Back cover for a robot's screen head and neck, 500 a year. Datum: top middle of the screen's face, u down the screen, v across, w out of it. The screen leans back 20 degrees.

- Meets the front shell at w = -10 on the head: 284 wide to u = 188, then narrowing to the 124 x 54 mast, whose top it meets.
- A steel plate has its rear face at w = -19, with M3 screws from behind at u = 45 and 165, v = ±128. Two more go into front-shell bosses ending at w = -72, at u = 372, v = ±38.
- Electronics on the plate reach w = -33.
- A 50 mm loudspeaker is bonded inside at (110, -75).
- A 16 mm emergency stop sits on top at w = -22 and gets struck by a palm. Steel horns stand beside it, 3.3 below the top edge.
- Boxes stacked 1,020 mm above the floor can touch the plane of the mast's back.

A closed, curved cover with screw seats calls for injection moulding; PC-ABS takes the slap on the stop button.

The wall is 2.5 mm. The back lies at w = -45, which leaves 9.5 mm behind the electronics for leads. The neck follows the front shell's outline down to the mast and stays ahead of the boxes' plane up to their full height.

The tool pulls square to the screen, so the sides lean 1.5 degrees. Six wells, 7.4 mm inside, sink the M3 screws: four seat on the steel plate and two on the front shell's bosses. The screws stay short and their heads lie out of sight. Five slots, 3 mm wide, let the loudspeaker out.

The stop button's 16.2 mm hole faces across the pull. I drill it in a jig, which saves a slide in the tool. Under a palm the top wall gives about half a millimetre, then rests on the steel horns.

The part in build123d (millimetres):

```python
"""Head rear shell."""

import functools
import math
from build123d import *

HEAD_DRAFT = 1.5
HEAD_WALL = 2.5
STOP_HOLE = 16.2  # the stop button stands clear of the cover, for a palm to strike and fingers to twist
MAST_X = 339
MAST_LENGTH = 500
MAST_LOW = 321
MAST_TOP = MAST_LOW + MAST_LENGTH
HEIGHT, HEAD_X, HEAD_TILT = 1240, 295, 20
HEAD = Plane((HEAD_X, 0, HEIGHT), (math.sin(math.radians(HEAD_TILT)), 0, -math.cos(math.radians(HEAD_TILT))), (math.cos(math.radians(HEAD_TILT)), 0, math.sin(math.radians(HEAD_TILT))))  # x down the screen, z out of it
HEAD_CORNER, HEAD_EDGE, BEZEL_DEEP, HEAD_SEAM, NECK_SEAM = 11, 8, 10, 0.2, 0.6
NECK_ROWS = [(188, 142, -45, 0), (205, 139.5, -46.5, 0), (230, 129, -52, 0), (265, 106, -64.5, -4.5), (295, 87, -77.5, -16), (325, 74.5, -91.5, -31), (355, 67, -107, -46.5), (382, 63.5, -120, -61.5), (410, 62.3, -131.1, -73.6), (440, 62.3, -142, -84.5)]  # down, half width, back, front
HEAD_BOSSES = [(u, s * 128) for u in (45, 165) for s in (-1, 1)]
NECK_BOSSES = [(372, s * 38) for s in (-1, 1)]
HEAD_PLATE_Z, HEAD_PLATE_T, NECK_BOSS_Z = -16, 3, -72
HEAD_STOP_Z = -22
SPEAKER_AT, SPEAKER_PITCH, SPEAKER_SLOTS = (110, -75), 7, (26, 36, 40, 36, 26)
SIDES = (1, -1)  # left, right


def tan(degrees):
    return math.tan(math.radians(degrees))


def drafted(length, width, radius, z0, z1, draft, at=(0, 0), edge=0):
    """A rounded block that narrows by its draft from z0 to z1, where its edge may be rounded."""
    with BuildPart(mode=Mode.PRIVATE) as block:
        with BuildSketch(Plane((*at, z0), (1, 0, 0), (0, 0, 1 if z1 > z0 else -1))) as outline:
            RectangleRounded(length, width, radius)
        extrude(outline.sketch, abs(z1 - z0), taper=draft)
        if edge:
            fillet(block.faces().sort_by(Axis.Z)[-1 if z1 > z0 else 0].edges(), edge)
    return block.part


def peg(at, d, z0, z1, draft=0.5):
    """A round boss or core pin, d across at z0, that narrows by its draft toward z1."""
    return Solid.make_cone(d / 2, d / 2 - abs(z1 - z0) * tan(draft), abs(z1 - z0), Plane((*at, z0), z_dir=(0, 0, 1 if z1 > z0 else -1)))


def neck_rows(count=22):
    """NECK_ROWS at even steps, on smooth curves that leave the head straight."""
    rates = [[(v - u) / (b[0] - a[0]) for u, v in zip(a, b)] for a, b in zip(NECK_ROWS, NECK_ROWS[1:])]
    slopes = [[1, 0, 0, 0], *([2 * p * q / (p + q) if p * q > 0 else 0 for p, q in zip(a, b)] for a, b in zip(rates, rates[1:])), rates[-1]]
    rows = []
    for i in range(count):
        x = NECK_ROWS[0][0] + i * (NECK_ROWS[-1][0] - NECK_ROWS[0][0]) / (count - 1)
        k = max(j for j in range(len(rates)) if NECK_ROWS[j][0] <= x)
        h = NECK_ROWS[k + 1][0] - NECK_ROWS[k][0]
        t = (x - NECK_ROWS[k][0]) / h
        rows.append([(1 + 2 * t) * (1 - t) ** 2 * a + t * (1 - t) ** 2 * h * p + t * t * (3 - 2 * t) * b + t * t * (t - 1) * h * q for a, b, p, q in zip(NECK_ROWS[k], NECK_ROWS[k + 1], slopes[k], slopes[k + 1])])
    return rows


def neck_section(x, half, rim, face, radius):
    """Half of a section across the neck: drafted sides from the rim to the face, with round corners."""
    way, lean = math.copysign(1, face - rim), math.radians(HEAD_DRAFT)
    centre = half - (abs(face - rim) - radius) * math.tan(lean) - radius / math.cos(lean)
    arc = [(centre + radius * math.cos(a), face - way * radius * (1 - math.sin(a))) for a in (lean, math.pi / 4, math.pi / 2)]
    left, right = ([Vector(x, s * y, z) for y, z in [(half, rim), *arc]] for s in SIDES)
    return Wire([Edge.make_line(*left[:2]), Edge.make_three_point_arc(*left[1:]), Edge.make_line(left[3], right[3]),
                 Edge.make_three_point_arc(*right[:0:-1]), Edge.make_line(right[1], right[0]), Edge.make_line(right[0], left[0])])


def head_rim(side):
    """Where the front (1) or rear (-1) shell ends, below the screen's face."""
    return -BEZEL_DEEP + side * HEAD_SEAM / 2


def below_head():
    """All that lies under the mast's top, in the head's frame."""
    return Solid.make_box(600, 600, 300, Plane((MAST_X - 300, -300, MAST_TOP + NECK_SEAM - 300))).moved(HEAD.location.inverse())


@functools.cache
def head_body(side, wall):
    """The front (1) or rear (-1) half of head and neck as a solid; with a wall, the room in it, which reaches 1 past the rim."""
    rows, sections = neck_rows(), []
    for k, (x, half, back, front) in enumerate(rows):
        a, b = rows[max(k - 1, 0)], rows[min(k + 1, len(rows) - 1)]
        thick = [wall * math.hypot(1, (b[i] - a[i]) / (b[0] - a[0]) * bool(k)) for i in range(4)]
        face = front - thick[3] if side > 0 else back + thick[2]
        sections.append(neck_section(x, half - thick[1], front + head_rim(side) - side * bool(wall), face, HEAD_EDGE - wall))
    x, half, back, front = NECK_ROWS[0]
    with BuildPart(mode=Mode.PRIVATE) as body:
        add(drafted(2 * (x - wall), 2 * (half - wall), HEAD_CORNER - wall, head_rim(side) - side * bool(wall), (front if side > 0 else back) - side * wall, HEAD_DRAFT, (x, 0), HEAD_EDGE - wall))
        split(bisect_by=Plane.YZ.offset(x), keep=Keep.BOTTOM)
        add(Solid.make_loft(sections))
    return body.part


def head_rear_features():
    back, seat = NECK_ROWS[0][2], HEAD_PLATE_Z - HEAD_PLATE_T
    wells = [(at, back + 1.5, seat) for at in HEAD_BOSSES] + [(at, -120, NECK_BOSS_Z) for at in NECK_BOSSES]
    inside = [peg(at, 11.4, z0, z1) & head_body(-1, 1) for at, z0, z1 in wells]
    outside = [*[peg(at, 7.4, z0 - 3, z1 - HEAD_WALL) for at, z0, z1 in wells], *[peg(at, 3.6, z1 - HEAD_WALL, z1, 2) for at, z0, z1 in wells],
               *[drafted(3, long, 1.4, back - 1, back + HEAD_WALL, 3, (SPEAKER_AT[0] + SPEAKER_PITCH * k, SPEAKER_AT[1])) for k, long in enumerate(SPEAKER_SLOTS, -2)]]
    return inside, [], outside


HEAD_STOP = Plane(((head_rim(-1) - HEAD_STOP_Z) * tan(HEAD_DRAFT), 0, HEAD_STOP_Z), (0, 1, 0), (-1, 0, -tan(HEAD_DRAFT)))  # on the rear shell's top


def head_shell(side, inside, pins, outside):
    with BuildPart() as shell:
        add(head_body(side, 0))
        add(head_body(side, HEAD_WALL), mode=Mode.SUBTRACT)
        add(inside)
        add([*pins, *outside, below_head()], mode=Mode.SUBTRACT)
        if side < 0:
            with Locations(HEAD_STOP):
                Hole(STOP_HOLE / 2, 2 * HEAD_WALL)
    return shell.part


result = head_shell(-1, *head_rear_features())
```
